Design the plate that carries both leg drives of a 69 kg walking robot.

Datum: midway between the hip axes, on the plate's front face; x sideways, z up.
- Hip drives stand behind, at (±106, 0): nose 106 across and 9 long, eight M5 threads on 120, the first 22.5° from x. Each turns a leg bracket that sweeps over these screws, 1 in front of the plate.
- A 7.94 spine plate lies in front: M6 screws at (±24, 66) and (±44, 85), 4 mm dowels at (±58, 76). M6 screws from behind at (±78, 78) and (±78, 99) go on through it into ribs.
- In front also: a sensor, M3 at (±15, -24), and a contactor, M4 at (±24, 34).
- Two 6 mm cables with 11 mm plugs cross at (0, 0).
- For parking, a saddle 32 wide with a 9.2 slot bears from below at z -62, and an M8 stud enters at (0, -50).

Each leg brings up to 231 N m about its hip axis. About the x axis it brings as much from its pitch drive, and 50 more when it bears the whole weight, 74 in front of the plate: 281 N m. Indoors; 1,000 a year.

The moment about x decides the material, because it bends the plate out of its plane. The drive's nose and the saddle's slot both call for 9 mm. At the lowest spine screws one half of the plate is 83 wide beside its hole. If it carries 281 N m alone, the stress is 281,000 / (83 x 9² / 6) = 251 MPa. That is too near the yield of 6061, so I mill the plate from 7075-T6.

Each drive gets a ring 134 across round its 106 bore, with counterbored M5 holes. A broad bridge joins the rings and rises to two horns, which the rib screws clamp.

One dowel hole is round and the other a slot, so their distance may scatter. The 20 mm hole in the middle passes the second plug beside the first cable.

The lower edge has a notch 32.4 wide and 13 deep. It drops over the saddle with 0.2 play a side and holds the robot sideways. Its corners are relieved, so that the cutter leaves no radius there.

CAD program (FreeCAD, mm):

```python
"""Pelvis. Its front face, with the brief's datum, lies at y = 58.94 here; y runs backward."""

import math
import FreeCAD as App
import Part
from FreeCAD import Vector

HIP_X = 106
CLEAR = {5: 5.5, 6: 6.6}
COUNTERBORE = {5: 9.2}
LEAD = 0.4  # lead-in chamfer of seats, pilots and shaft ends
PIN_PLAY = 0.03  # a clocking pin is so much under its hole
PIN_TRAVEL = 1  # a pin's slot is so much longer than wide
Y = Vector(0, 1, 0)


def sin(degrees):
    return math.sin(math.radians(degrees))


def cos(degrees):
    return math.cos(math.radians(degrees))


def polar(radius, angles):
    return [(radius * cos(a), radius * sin(a)) for a in angles]


def both(*spots):
    """The spots and their mirror images across the second axis."""
    return [(side * u, v) for u, v in spots for side in (1, -1)]


def symmetric(*corners):
    """A whole outline from its half on the positive side of the first axis."""
    return [*corners, *((-u, v) for u, v in corners[::-1] if u)]


def slab(corners, start, end):
    """Extrudes an outline, drawn in x, z, from start to end along Y."""
    points = [Vector(x, start, z) for x, z in corners]
    return Part.Face(Part.makePolygon(points + points[:1])).extrude(Y * (end - start))


def drill(shape, spots, d, depth):
    """Holes down from the front face; their spots are (x, z)."""
    return shape.cut([Part.makeCylinder(d / 2, depth, Vector(x, PELVIS_Y, z), Y) for x, z in spots])


def pin_slot(shape, spot, d, depth):
    """A slot for a pin that only clocks. It points at the pin or pilot that locates, so that their distance is free to scatter."""
    r, half = d / 2, PIN_TRAVEL / 2

    def at(u, v):
        return Vector(spot[0] + u, PELVIS_Y, spot[1] + v)

    outline = Part.Wire([
        Part.LineSegment(at(-half, -r), at(half, -r)).toShape(),
        Part.Arc(at(half, -r), at(half + r, 0), at(half, r)).toShape(),
        Part.LineSegment(at(half, r), at(-half, r)).toShape(),
        Part.Arc(at(-half, r), at(-half - r, 0), at(-half, -r)).toShape(),
    ])
    return shape.cut(Part.Face(outline).extrude(Y * depth))


def countersink(shape, spot, d):
    """A countersink in the back face."""
    depth = min(d / 2 - 1, 4)
    return shape.cut(Part.makeCone(d / 2 - depth, d / 2, depth, Vector(spot[0], PELVIS_BACK - depth, spot[1]), Y))


EIGHT = tuple(22.5 + 45 * k for k in range(8))
LARGE_CASE = 130  # the reducer's diameter
LARGE_RING_D = LARGE_CASE + 4
LARGE_NOSE = 106  # pilot that the carrying link takes
LARGE_SEAT = 9  # thickness of that link's ring
LARGE_MOUNT = (5, 120, EIGHT)  # thread, bolt circle, angles


def drive_seat(shape, hip_x):
    """What a link needs to carry a drive by its nose."""
    thread, circle, angles = LARGE_MOUNT
    mount_spots = [(hip_x + u, v) for u, v in polar(circle / 2, angles)]
    shape = drill(shape, [(hip_x, 0)], LARGE_NOSE, LARGE_SEAT)
    shape = countersink(shape, (hip_x, 0), LARGE_NOSE + 2 * LEAD)
    shape = drill(shape, mount_spots, CLEAR[thread], LARGE_SEAT)
    return drill(shape, mount_spots, COUNTERBORE[thread], thread + 0.3)


SPINE_Y, SPINE_THICK = 51, 7.94
SPINE_BACK = SPINE_Y + SPINE_THICK
PELVIS_Y, PELVIS_BACK = SPINE_BACK, SPINE_BACK + LARGE_SEAT
SADDLE_HALF, SADDLE_SEAT, SADDLE_PLAY, KNOB_Z = 16, -62, 0.2, -50  # a notch in the pelvis and a slot in the stand's saddle cross each other
RIB_X = 78
PELVIS_SCREWS, HORN_SCREWS = both((24, 66), (44, 85)), both((RIB_X, 78), (RIB_X, 99))
FRAME_DOWEL = 4
IMU_SCREWS, CONTACTOR_SCREWS = both((15, -24)), both((24, 34))
PELVIS_DOWELS = both((58, 76))

notch = SADDLE_HALF + SADDLE_PLAY
bridge = slab(symmetric((32, -90), (32, -46), (HIP_X, -46), (HIP_X, 50), (RIB_X + 11, 50), (RIB_X + 11, 107), (66, 107), (56, 95)), PELVIS_Y, PELVIS_BACK)
rings = [Part.makeCylinder(LARGE_RING_D / 2, LARGE_SEAT, Vector(x, PELVIS_Y, z), Y) for x, z in both((HIP_X, 0))]
pelvis = bridge.fuse(rings).removeSplitter()

# every corner of the outline is rounded; all of them lie between the hips
corners = [e for e in pelvis.Edges if e.BoundBox.YLength > LARGE_SEAT / 2 and abs(e.CenterOfMass.x) < HIP_X]
pelvis = pelvis.makeFillet(7, corners)

pelvis = pelvis.cut(slab(symmetric((notch, SADDLE_SEAT), (notch, SADDLE_SEAT - 6), (notch + 6, SADDLE_SEAT - 13), (40, SADDLE_SEAT - 13), (40, -90)), PELVIS_Y, PELVIS_BACK))
pelvis = drill(pelvis, both((notch - 2, SADDLE_SEAT - 1)), 6, LARGE_SEAT)  # the notch's corners are relieved
for side in (1, -1):
    pelvis = drive_seat(pelvis, side * HIP_X)
for spots, d in ((PELVIS_SCREWS, 6), (HORN_SCREWS, CLEAR[6]), (PELVIS_DOWELS[:1], FRAME_DOWEL + PIN_PLAY), (IMU_SCREWS, 3), (CONTACTOR_SCREWS, 4), ([(0, KNOB_Z)], 8)):
    pelvis = drill(pelvis, spots, d, LARGE_SEAT)
pelvis = pin_slot(pelvis, PELVIS_DOWELS[1], FRAME_DOWEL + PIN_PLAY, LARGE_SEAT)
pelvis = drill(pelvis, [(0, 0)], 20, LARGE_SEAT)  # cable way

result = pelvis.removeSplitter()
Part.show(result)
```
